- The battery of a toy quadcopter lies in a tray under the circuit board. This part fills the gap and keeps the battery still.
- Gap between battery and board: 2.6 mm.
- Datum: middle of the pouch's upper face, which measures 15.5 x 15 mm with edges rounded by 1 mm.
- Battery leads rise 8.2 mm from the datum at one end. A switch body stands 7.3 mm from it on one side; its flat pins, 0.15 mm thick, lie on the board and reach in to 6.4 mm.
- The battery weighs 3.2 g, and the craft falls 1 m onto hard floors.
- The pouch swells a little with age and must not be pressed at a point.
- It has to stay on the battery while that is folded into place by hand.
- 100,000 a year.

A soft pouch that may swell wants an even, yielding push, so the pad is foam and covers nearly the whole face: 15 x 14 mm. That ends 0.7 mm short of the leads and 0.3 mm short of the switch body; over the switch's thin pins the foam simply gives.

It is 4 mm thick when free and is squeezed to 2.6 mm, about a third. The squeeze keeps the battery pressed into its tray and leaves some travel for swelling. A pad of just 2.6 mm would touch without pressing, and the battery could rattle.

The foam is self-adhesive, so it stays put while the battery is folded over. A flat shape like this is blanked from sheet on a steel-rule die. The corners have a 1 mm radius, like the pouch.

The part in CadQuery (millimetres):

```python
"""Cell pad."""

import cadquery as cq

PAD_L, PAD_W, PAD_T, PAD_CORNER = 15, 14, 4, 1  # covers the pouch's face; drawn free, and squeezed by a third between cell and board

result = (
    cq.Workplane("XY")
    .rect(PAD_L, PAD_W)
    .extrude(PAD_T)
    .edges("|Z")
    .fillet(PAD_CORNER)
)
```
